Job: carry one end of a floor robot's wheel suspension on its 5 mm base plate. A hardened 10 mm pin, fixed in the suspension arm, rocks in this part by ±2.6° all day, in dust and without greasing.

Take the pin's axis as datum. It lies level, 15 mm above the plate. Between the pin's collar and its circlip there are 17.4 mm for the part and its bearings. The arm's middle lies 15.7 mm outside the middle of that gap. Free floor reaches 25 mm ahead of the axis and 65 mm behind it, and the height is free to 34 mm above the plate.

The robot's body rests on the pin through this part, so the pin presses up with 235 N when a heavy parcel leaves the robot. Allow 600 N for shocks. Two of these parts stand 280 mm apart and must line up, also after a repair. The plate can be drilled and reamed to suit, and is reached from below. We build 1,600 a year.

Two bought flanged bushes with a PTFE lining run dry, so the block only has to hold them. Each is 7 mm long with a 1 mm flange. The arm stands beside the block, so the near bush bears the most. The bushes' middles are 10 mm apart, and with 600 N at the arm's middle it sees 600 × (15.7 + 5) / 10 = 1,242 N, or 1,242 / (10 × 7) = 18 MPa. Such a lining bears some 80 MPa in motion.

The flanges and 0.2 mm of play at each end leave 15 mm for the block. That makes it a piece of 6061-T6 flat bar, 30 mm high, sawn to 53 mm. A 12 mm bore crosses it, chamfered at both mouths for pressing in the bushes.

Two M6 threads from below hold it, both behind the bore, where the bar is solid. The pin pulls the block up off the plate, so the screws carry the load. With 600 N at the arm's middle the block would tip about its inner edge, 7.5 mm from the screws, and pull them with 600 × (15.7 + 7.5) / 7.5 = 1,856 N together. Tightened to 6 N m, each clamps with some 5 kN, so the block stays down. Two 4 mm dowels line it up. One stands in a reamed hole ahead of the axis and locates the block. The other stands in a slot, 4.03 wide and 5 long, and only stops it from turning. The dowels' spacing may therefore scatter by 0.5 mm either way, and a refitted block returns to its place.

The model, in build123d:

```python
"""Pivot block. The origin lies on top of the base plate, 15 mm below the pin's axis, and +y points behind the axis.

BASE_Z, FLOOR_Z and PIVOT_Z are heights above the ground.
"""

from build123d import *

BASE_Z = 20
BASE_T = 5
FLOOR_Z = BASE_Z + BASE_T
PIVOT_Z = 40
BUSH_D = 12
BLOCK_T, BLOCK_H, BLOCK_ENDS, BLOCK_THREAD = 15, 30, (-13, 40), 13  # the pivot block, along y from the pivot
BLOCK_SCREW_Y, BLOCK_DOWEL_Y = (12, 32), (-9, 22)
DOWEL_D, DOWEL_L = 4, 10
DOWEL_SLOT, DOWEL_SLOT_DEEP = (DOWEL_D + 1, DOWEL_D + 0.03), 7  # one dowel of each pair locates, the other stands in a slot and only clocks
LEAD_IN = 0.5
PITCH = {3: 0.5, 4: 0.7, 5: 0.8, 6: 1, 10: 1.5}
SIDES = (1, -1)
UP = (Align.CENTER, Align.CENTER, Align.MIN)


def facing(at, way):
    """A place whose z points that way."""
    return Plane(origin=at, z_dir=way).location


def dowel_hole():
    """Reamed as deep as the dowel is long, with the drill's point."""
    with BuildPart() as hole:
        Cylinder(DOWEL_D / 2, DOWEL_L, align=UP)
        with Locations((0, 0, DOWEL_L)):
            Cone(DOWEL_D / 2, 0, 0.3 * DOWEL_D, align=UP)
    return hole.part


def tapped(d, thread):
    """How deep a blind hole is drilled for that much thread."""
    return thread + 3 * PITCH[d]


with BuildPart() as block:
    with Locations((0, BLOCK_ENDS[0])):
        Box(BLOCK_T, BLOCK_ENDS[1] - BLOCK_ENDS[0], BLOCK_H, align=(Align.CENTER, Align.MIN, Align.MIN))
    for s in SIDES:
        with Locations(facing((s * BLOCK_T / 2, 0, PIVOT_Z - FLOOR_Z), (s, 0, 0))):
            CounterSinkHole(BUSH_D / 2, BUSH_D / 2 + LEAD_IN, BLOCK_T / 2, 90)
    with Locations(*[(0, y) for y in BLOCK_SCREW_Y]):
        Hole(6 / 2, tapped(6, BLOCK_THREAD))
    with Locations((0, BLOCK_DOWEL_Y[0])):
        add(dowel_hole(), mode=Mode.SUBTRACT)
    with BuildSketch(), Locations((0, BLOCK_DOWEL_Y[1])):
        SlotOverall(*DOWEL_SLOT, rotation=90)
    extrude(amount=DOWEL_SLOT_DEEP, mode=Mode.SUBTRACT)

result = block.part
```
